This foot, 100 a year, bolts a robot arm to the steel plate on a vehicle and holds the arm's supply socket; an emergency stop can load it with 300 N·m about any axis. Heights are from the plate and angles from the line of its two 6 mm dowels, which stand 10 mm up on a 155 mm circle: on that circle the plate has four M8 threads from 45°, and the deck leaves a 178 mm hole round the foot. The first joint sits 44 mm up, with a spigot 89.9 mm across and 3 high, and needs ten M4 threads on a 104 mm circle from 72°, and half-depth seats for two 5 × 5 × 10 mm keys, 48 to 58 mm out at −12° and 168°; the socket's plate, 122 mm long, hangs 22 mm up from M4 screws 53 mm out at 90° and 270°.

Nearly every face is round, so the foot is turned from hollow 6061-T6 bar, then drilled and milled.

The flange is 176 mm across and passes the deck's hole with 1 mm all round. It is 30 mm high; 9 mm deep counterbores sink the M8 heads and leave 21 mm under them. In the worst direction, across a diagonal, 300 N·m pulls one bolt with 300 / 0.155 = 1.9 kN, little for an M8.

Above it a 134 mm neck carries the joint and stays 3.5 mm clear of the counterbores. Its 90 mm bore centres the spigot. The keys take the twist: 300 / (2 × 0.053) = 2.8 kN each, on 25 mm², is 113 MPa. Their slots run out through the rim, so keys can be pushed in from the side.

Underneath, a 124 mm hollow, 22 mm deep, takes the socket's plate against its step. One dowel has a hole, the other a slot, so their spacing needn't be exact.

CAD program (build123d, mm):

```python
"""Foot."""

import math
from types import SimpleNamespace
from build123d import *

SHOULDER_RISE = 122
FOOT_D, FOOT_RIM, FOOT_NECK_D, FOOT_PCD, DOWEL_DEPTH = 176, 30, 134, 155, 12
FOOT_HOLLOW = (124, 22)
SOCKET_PLATE_SCREWS = [(0, -53), (0, 53)]
SPANNER_GAP = 6
BOARD_T = 1.6
KEY_PLAY = 0.02
LOW_POST, BOARD_POST, ENCODER_PLATE_T = 16, 12, 6
COVER_NIP = 0.1
STAR_T = 2
STAR_RISE = 5
LINING_T = 0.5
THRUST_T = 1.5
CODE_T, CODE_GAP, ROTOR_HEAD_T = 1.3, 0.6, 2.4
BRAKE_ANGLE = 100
LEAD_ANGLE = 340
COIL_LEAD = (-15, -6)
HEAD_SCREWS, HEAD_LEAD = [(-7, -6), (-7, 6)], -13  # from the read heads' inner edge
PITCH = {2: 0.4, 3: 0.5, 4: 0.7, 5: 0.8, 6: 1, 8: 1.25, 10: 1.5}
FREE = {2: 2.4, 3: 3.4, 4: 4.5, 5: 5.5, 6: 6.6, 8: 9, 10: 11}


def polar(radius, angle):
    return radius * math.cos(math.radians(angle)), radius * math.sin(math.radians(angle))


def circle_of(pcd, count, start=0):
    return [polar(pcd / 2, start + 360 * k / count) for k in range(count)]


def module(**sizes):
    """A joint module. z is its axis, with the output toward -z and the cap toward +z; the side port looks along +x at z = 0."""
    m = SimpleNamespace(**sizes)
    m.out = m.flange_t - m.front
    m.mouth = m.out + SPANNER_GAP
    m.gear_seat = m.out + m.gear_l
    m.wave_z = m.out + 1.5
    m.fixed_z = m.gear_seat - COVER_NIP
    m.fixed_top = m.fixed_z + m.bearing[2]
    m.web = m.gear_seat + m.lip + m.bearing[2]
    m.stack_z = m.web + m.winding + 1.5
    m.plate_z = m.stack_z + m.stack + m.winding + 1
    m.ledge = m.plate_z + m.lip
    m.plate_top = m.plate_z + m.plate_t
    m.star_z = m.plate_top + STAR_RISE
    m.thrust_z = m.star_z - LINING_T - THRUST_T
    m.spring_z = m.thrust_z - m.clutch[3]
    m.flats_z = m.thrust_z - 0.5
    m.clip_z = m.star_z + STAR_T + LINING_T + THRUST_T
    m.clip_groove = m.clip_z - 0.1, m.clip_z + m.clip[1]
    m.encoder_z = m.plate_top + LOW_POST
    m.code_z, m.shaft_end = m.encoder_z - ROTOR_HEAD_T - CODE_GAP - CODE_T, m.encoder_z - CODE_GAP
    m.encoder_top = m.encoder_z + ENCODER_PLATE_T
    m.board_z = m.encoder_top + BOARD_POST
    m.cap_seat = m.board_z + BOARD_T + m.post
    m.shoulder_d, m.board_hole, m.grip_bore = m.bearing[0] + 2.5, m.tube_bore + 3, m.tube_bore + 1
    m.bundle_d = 2.5 * m.wire  # the four bus wires are taped to this where they are gripped
    m.cover_screws = circle_of(m.cover_pcd, 3)
    m.coupling_start = 90 - 180 / m.couplers
    m.coupling = circle_of(m.coupling_pcd, m.couplers, m.coupling_start)
    m.gear_screws, m.output_screws = circle_of(m.gear_pcd, m.screws[0], 180 / m.screws[0]), circle_of(m.output_pcd, m.screws[1])
    m.tube_screws, m.brim_d = circle_of(m.seal[1] + 6, 3), m.seal[1] + 11
    m.seal_z = m.flange_t + 1 - m.seal[2]
    m.key_r, m.key_angles, m.keyway_depth = (m.pilot_d + m.key[0] + 1) / 2, (m.key_angle, m.key_angle + 180), m.key[0] / 2 + 0.1
    m.posts, m.plate_screws = circle_of(m.post_pcd, m.columns, 180 / m.columns), circle_of(m.plate_pcd, m.columns, 180 / m.columns - 25)
    m.head_screws = [(x - m.head_r, y) for x, y in HEAD_SCREWS]
    m.brake, m.lead, m.rise = polar(m.brake_r, BRAKE_ANGLE), polar(m.lead_r, LEAD_ANGLE), m.board_d / 2 - 2
    m.head_lead = (HEAD_LEAD - m.head_r, 0)
    # The drive board's keyed sockets, and the bus's screw terminals: middle, pitch and direction of the row of poles
    m.sockets = {"port power": (m.terminal_x[1], 0, m.terminal, 90), "port CAN": (m.rise - 9, 10, 1.25, 0),
                 "tube power": (m.terminal_x[0], 0, m.terminal, 270), "tube CAN": (-2, 13, 1.25, 0), "motor": (*m.motor_at, m.pole_pitch, 0),
                 "rotor encoder": (*m.head_lead, 1, 90), "output encoder": (-4 - m.head_r, 0, 1, 90),
                 "brake": (m.brake[0] + COIL_LEAD[0], m.brake[1] + COIL_LEAD[1], 1.25, 90), **m.fused}
    return m


LARGE = module(size="Large", d=122, port=72, front=78, top=85, seam=46, saddle_d=134, blend=4, columns=4, post_pcd=100, post=14,
               screw=4, screws=(12, 16), couplers=10, coupling_pcd=104, keyhole_d=9, twist=10, flange_t=6, pilot_d=90, pilot_h=3, key=(5, 10), key_angle=-12,
               gear=25, gear_d=110, gear_l=35, gear_ring=24, gear_pcd=102, spline_d=85, output_pcd=77, cup_d=64, wave_l=14, seal=(20, 26, 4),
               lip=3, bearing=(25, 37, 7), bearing_name="6805", tail=(15, 24, 5), tail_name="6802", nose_d=22, shaft_bore=17, tube_bore=12,
               stator_d=94, stator_bore=57, rotor_bore=32, stack=30, winding=6, room_d=113, plate_t=10.5, plate_pcd=103,
               wave_press=0.04, cover_d=55, cover_pcd=47, cover_screw=3, preload=100, guide_d=14, code_bore=19, shunt="3mR",
               star_bore=22, flats=20, clip=(21, 1.2), clutch=(34.6, 22.4, 1, 2.4, 2), backing=(30, 2), lining=(26, 36),
               brake_r=32, lead_r=38, head_r=16, board_d=108, channel=(14, 43), rib=4, wire=2.6, loop=17,
               motor_at=(0, -37), pole_pitch=3.5, motor_plug=22, terminal=5.08, terminal_x=(18, 33), fused={"wrist power": (9, 14, 3.5, 330)},
               grams=(820, 400, 130, 740, 260), rated=130, peak=200, speed=150, watts=500, motor_torque=1.9, amps=10, bus_amps=24)
FOOT_H = SHOULDER_RISE - LARGE.front
CUT = Mode.SUBTRACT


def outline(points):
    """A closed outline through (u, v) or (u, v, size): a positive size rounds that corner, a negative one chamfers it."""
    spots, corners = [Vector(p[0], p[1]) for p in points], []
    for k, (spot, point) in enumerate(zip(spots, points)):
        size = point[2] if len(point) > 2 else 0
        back, on = (spots[k - 1] - spot).normalized(), (spots[(k + 1) % len(spots)] - spot).normalized()
        half = math.radians(back.get_angle(on)) / 2
        leg = size / math.tan(half) if size > 0 else -size
        crown = spot + (back + on).normalized() * (size / math.sin(half) - size) if size > 0 else None
        corners.append((spot + back * leg, crown, spot + on * leg))
    with BuildSketch() as sketch:
        with BuildLine():
            for (start, crown, end), (following, _, _) in zip(corners, corners[1:] + corners[:1]):
                if crown is not None:
                    ThreePointArc(start, crown, end)
                elif (end - start).length > 1e-6:
                    Line(start, end)
                if (following - end).length > 1e-6:
                    Line(end, following)
        make_face()
    return sketch.sketch


def turned(profile, plane=Plane.XY, mode=Mode.ADD):
    """A profile of (diameter, z[, corner]), revolved about the plane's normal."""
    section = plane.location * (Plane.XZ * outline([(d / 2, *rest) for d, *rest in profile]))
    revolve(section, Axis(plane.origin, plane.z_dir), mode=mode)


def rod(spots, d, low, high, plane=Plane.XY, mode=Mode.ADD):
    with BuildSketch(plane.offset(low)) as sketch:
        with Locations(*spots):
            Circle(d / 2)
    extrude(sketch.sketch, high - low, dir=plane.z_dir, mode=mode)


def slot(spots, length, w, low, high, plane=Plane.XY, mode=CUT, turn=0):
    with BuildSketch(plane.offset(low)) as sketch:
        with Locations(*spots):
            SlotOverall(length, w, rotation=turn)
    extrude(sketch.sketch, high - low, dir=plane.z_dir, mode=mode)


def holes(spots, d, low, high, plane=Plane.XY):
    rod(spots, d, low, high, plane, CUT)


def tapped(spots, size, face, depth, plane=Plane.XY):
    """Blind threads from a face; a negative depth runs down. The core goes three pitches further."""
    holes(spots, size, face, face + depth, plane)
    holes(spots, round(size - PITCH[size] + 0.01, 1), face, face + depth + math.copysign(3 * PITCH[size], depth), plane)


def keyways(m, plane, way):
    """Two radial slots in a coupling face, half a key deep; way is the side of the plane on which the piece lies."""
    w = m.key[0] + KEY_PLAY
    for angle in m.key_angles:
        slot([polar(m.key_r + m.key[1], angle)], 2 * m.key[1] + w, w, 0, way * m.keyway_depth, plane, turn=angle)


hollow, ledge = FOOT_HOLLOW
with BuildPart() as part:
    turned([(hollow, 0, -0.5), (FOOT_D, 0, -0.5), (FOOT_D, FOOT_RIM, 3), (FOOT_NECK_D, FOOT_RIM), (FOOT_NECK_D, FOOT_H, 3), (LARGE.pilot_d, FOOT_H, -0.5), (LARGE.pilot_d, ledge), (hollow, ledge)])
    holes(circle_of(FOOT_PCD, 4, 45), FREE[8], 0, FOOT_RIM)
    holes(circle_of(FOOT_PCD, 4, 45), 14, FOOT_RIM - 9, FOOT_RIM)
    holes([(FOOT_PCD / 2, 0)], 6, 0, DOWEL_DEPTH)  # a hole and a slot for the dowels
    slot([(-FOOT_PCD / 2, 0)], 8, 6.04, 0, DOWEL_DEPTH)
    tapped(LARGE.coupling, LARGE.screw, FOOT_H, -8)
    tapped(SOCKET_PLATE_SCREWS, 4, ledge, 8)
    keyways(LARGE, Plane.XY.offset(FOOT_H), -1)

result = part.part
```
